Four of these hold a display module, 719 x 414 x 20 mm and 4 kg, in a steel front shell, one at the middle of each edge. They also fix its depth, and so the squeeze of the foam in front of it. Needed: 4,000 a year.

Datum: the shell's inner face, at the middle of the module's edge; outward is away from the module.

- Module's back: 27.0 mm up. M3 threads 7 mm inward, at 0 and ±140 mm along.
- Shell: M4 weld studs 15 mm outward at ±140 mm, 12 mm long, with a foot 5.5 mm across and 0.8 mm high.
- Glass edge: up to 4 mm outward, between 2 and 5 mm up. No contact.
- The module is lowered in with these pieces on it, past a rim that starts 10 mm outward. The rim has notches 44 mm wide at the studs, open to 25 mm outward.
- Length: within ±165 mm.
- Load: 145 N each, pushing the module rearward.

The module's back and the studs lie at two levels, so the bracket is a Z of 1.5 mm galvanised DX51D, laser cut and folded, with a 27 mm step.

It is 320 mm long. A full-length lower flange would strike the rim, so the middle 240 mm is cut away and two feet 40 mm wide remain. They pass the 44 mm notches and reach 22 mm outward.

The upright web's inner face stands 5.25 mm outward, which leaves 1.25 mm to the glass, or 0.75 mm if the bracket sits off by the play of its stud holes.

Each foot takes about 73 N. Even if it alone carried the whole 22 mm offset from module screw to stud, 73 x 22 / 12.6 mm³ beside the hole gives 127 MPa; this sheet rarely yields below 140 MPa, though its standard sets no minimum.

The stud holes are 6.5 mm, so the feet sit flat over the 5.5 mm stud bases. The three module holes are 4 mm for M3. Together they give 1 mm of play each way for lining up.

CAD program (FreeCAD, mm):

```python
"""Bracket. y = 0 is the module's edge; z = 0 is the shell's outer face, 1.2 mm below the brief's datum."""

import FreeCAD as App
import Part
from FreeCAD import Vector

T = 1.2  # the shell's sheet; the bracket's own, BRACKET_T, is also its inside bend radius
GLASS = (726, 420, 3)
MODULE = (719, 414, 20)
FOAM_T = 3
SQUEEZE = 1 / 3
GLASS_Z = T + FOAM_T * (1 - SQUEEZE)
DUST_Z = GLASS_Z + GLASS[2]
MODULE_Z = DUST_Z + FOAM_T * (1 - SQUEEZE)
MODULE_BACK = MODULE_Z + MODULE[2]
FOOT_W, FOOT_PITCH, FOOT_H, BRACKET_T = 40, 280, 12, 1.5
BRACKET_L = FOOT_PITCH + FOOT_W
BRACKET_TIP, BRACKET_WEB, BRACKET_TOE, STUD_Y, MODULE_SCREW_Y = -14, 6, 22, 15, -7  # outward from the module's edge
BRACKET_HOLES = [(STUD_Y, 6.5, 2), (MODULE_SCREW_Y, 4, 3)]  # y, diameter, count


def row(pitch, count=2):
    return [(i - (count - 1) / 2) * pitch for i in range(count)]


low, high = T, MODULE_BACK  # undersides of the feet and of the top flange
inner, outer = BRACKET_WEB - BRACKET_T / 2, BRACKET_WEB + BRACKET_T / 2  # faces of the web

profile = [
    (BRACKET_TIP, high),
    (inner, high),
    (inner, low),
    (BRACKET_TOE, low),
    (BRACKET_TOE, low + BRACKET_T),
    (outer, low + BRACKET_T),
    (outer, high + BRACKET_T),
    (BRACKET_TIP, high + BRACKET_T),
]
points = [Vector(-BRACKET_L / 2, y, z) for y, z in profile]
bracket = Part.Face(Part.makePolygon(points + points[:1])).extrude(Vector(BRACKET_L, 0, 0))

# bends: y, z, radius
for y, z, r in [
    (inner, high, BRACKET_T),
    (outer, high + BRACKET_T, 2 * BRACKET_T),
    (outer, low + BRACKET_T, BRACKET_T),
    (inner, low, 2 * BRACKET_T),
]:
    middle = Vector(0, y, z)
    bracket = bracket.makeFillet(r, [e for e in bracket.Edges if e.CenterOfMass.distanceToPoint(middle) < 1e-4])

# gap between the feet
gap = FOOT_PITCH - FOOT_W
bracket = bracket.cut(Part.makeBox(gap, 2 * BRACKET_TOE, FOOT_H, Vector(-gap / 2, -BRACKET_TOE, 0)))

for y, d, count in BRACKET_HOLES:
    for x in row(FOOT_PITCH / (count - 1), count):
        bracket = bracket.cut(Part.makeCylinder(d / 2, 2 * MODULE_BACK, Vector(x, y, 0)))

result = bracket
Part.show(result)
```
